Carry a drone motor's stator and bearings on its mounting deck. Heights are from the deck's top face, on the shaft's axis.

- Deck: a 48 mm pilot hole, 2.3 deep, and four holes for M6 screws from below at ±28 x ±36.5 mm.
- Bearings: two 6004-2RS, 42 mm outside and 12 wide, at heights 11 to 23 and 33 to 45, with a loose spacer between. They go in from below.
- Stator: 60 mm bore, from 14 to 48, with a keyway for a 4 x 4 x 20 key. Its windings hang down to 10 mm between radii 56 and 66.
- The spinning bell's rim comes down to 11 mm.
- The rotor's shaft leaves the upper bearing 26 mm thick, and spreads to a spinning flange, 46 mm across, from 48.5 up.

The rotor pulls up with as much as 746 N and the stator reacts 48 N m. The bearing seats must keep their size when the stator is fitted. The motor runs hot, outdoors. Volume: 12,000 a year.

Round seats that must share one axis call for turning. I use 6061-T6, and cut both bearing seats and the pilot in one chucking.

The stator seat is 59.96 mm, a sliding fit for retaining compound and a key. A press fit would close the bearing seats, which lie only 9 mm inside it. At peak torque the key alone would see 48 N m / 30 mm = 1.6 kN. On 16 x 2.5 mm of keyway that is 40 MPa.

The rotor's lift pushes the upper bearing against a lip at the top, 2.5 mm thick with a 37 mm hole. A groove under the lower bearing takes a retaining ring, which only has to stop the bearings from dropping.

The foot is 9 mm thick, which gives the M6 screws enough thread. It is milled away to four arms, 16 mm wide, that run to the M6 threads. They end at radius 54, inside the windings.

The model, in build123d:

```python
"""Stator carrier. The stator slides on with retaining compound and a key, so that nothing closes the bearings' seats. z = 0 lies 30 mm below the deck's top face."""

import math
from build123d import *

DECK_Z = 30
MOTOR_SCREWS = [(x, y) for x in (-28, 28) for y in (-36.5, 36.5)]
FOOT_D = 110
FOOT_Z = 39
STATOR_SEAT = 60
STATOR_Z = 44
CARRIER_TOP = 77.5
PILOT_D, PILOT_H = 48, 2
FOOT_HUB_D, FOOT_ARM, KEY, KEY_Z, KEY_DEPTHS = 68, 16, (4, 4, 20), 64, (2.5, 1.8)  # DIN 6885 A key, in carrier and stator
BEARING_D = 42
BEARING_W = 12
BEARING_Z = (41, 63)
UP = Location()
EAST = Rot(0, 90, 0)
HANGING = (Align.CENTER, Align.CENTER, Align.MAX)


def spots(points, z, way=UP, frame=UP):
    """Places at the points of a level, each with its z axis turned the given way."""
    return [frame * Pos(x, y, z) * way for x, y in points]


def holes(places, d, depth):
    with Locations(*places):
        Cylinder(d / 2, depth, align=HANGING, mode=Mode.SUBTRACT)


def outline(points, r=0, plane=Plane.XY):
    """A polygon with its corners rounded to r."""
    face = Face(Wire.make_polygon([(x, y, 0) for x, y in points]))
    face = face if face.normal_at().Z > 0 else Face(Wire.make_polygon([(x, y, 0) for x, y in reversed(points)]))
    return plane * (face.fillet_2d(r, face.vertices()) if r else face)


def level(z):
    return Plane.XY.offset(z)


def turned(profile):
    """A body of revolution about z from (radius, z) corners."""
    with BuildPart() as body:
        revolve(outline(profile, 0, Plane.XZ), Axis.Z)
    return body.part


def stator_carrier_profile():
    seat, bore, lip, low = STATOR_SEAT / 2 - 0.02, BEARING_D / 2, BEARING_Z[1] + BEARING_W, DECK_Z - PILOT_H
    outside = [(PILOT_D / 2 - 0.55, low), (PILOT_D / 2 - 0.05, low + 0.5), (PILOT_D / 2 - 0.05, DECK_Z), (FOOT_D / 2, DECK_Z), (FOOT_D / 2, FOOT_Z), (FOOT_HUB_D / 2, FOOT_Z), (FOOT_HUB_D / 2, STATOR_Z),
               (seat, STATOR_Z), (seat, CARRIER_TOP - 1), (seat - 0.5, CARRIER_TOP)]
    groove = [(bore, BEARING_Z[0]), (bore + 1.25, BEARING_Z[0]), (bore + 1.25, BEARING_Z[0] - 1.85), (bore, BEARING_Z[0] - 1.85)]  # DIN 472 ring
    return [*outside, (bore - 2.5, CARRIER_TOP), (bore - 2.5, lip), (bore, lip), *groove, (bore, low + 0.8), (bore + 0.8, low)]


KEY_SEAT = Pos(STATOR_SEAT / 2 - KEY_DEPTHS[0], 0, KEY_Z) * EAST


def make_stator_key():
    with BuildPart() as key:
        with BuildSketch():
            SlotOverall(KEY[2], KEY[0])
        extrude(amount=KEY[1])
    return key.part


with BuildPart() as carrier:
    add(turned(stator_carrier_profile()))
    with BuildSketch(level(DECK_Z)) as waste:
        Circle(FOOT_D)
        Circle(FOOT_HUB_D / 2, mode=Mode.SUBTRACT)
        for x, y in MOTOR_SCREWS[:2]:
            SlotCenterToCenter(2 * math.hypot(x, y), FOOT_ARM, rotation=math.degrees(math.atan2(y, x)), mode=Mode.SUBTRACT)
        fillet(waste.vertices().filter_by(lambda v: abs(math.hypot(v.X, v.Y) - FOOT_HUB_D / 2) < 0.01 and abs(v.Y) > 1), 8.5)
    extrude(amount=FOOT_Z - DECK_Z, mode=Mode.SUBTRACT)
    holes(spots(MOTOR_SCREWS, FOOT_Z), 6, FOOT_Z - DECK_Z)
    add(KEY_SEAT * make_stator_key(), mode=Mode.SUBTRACT)

result = carrier.part
```
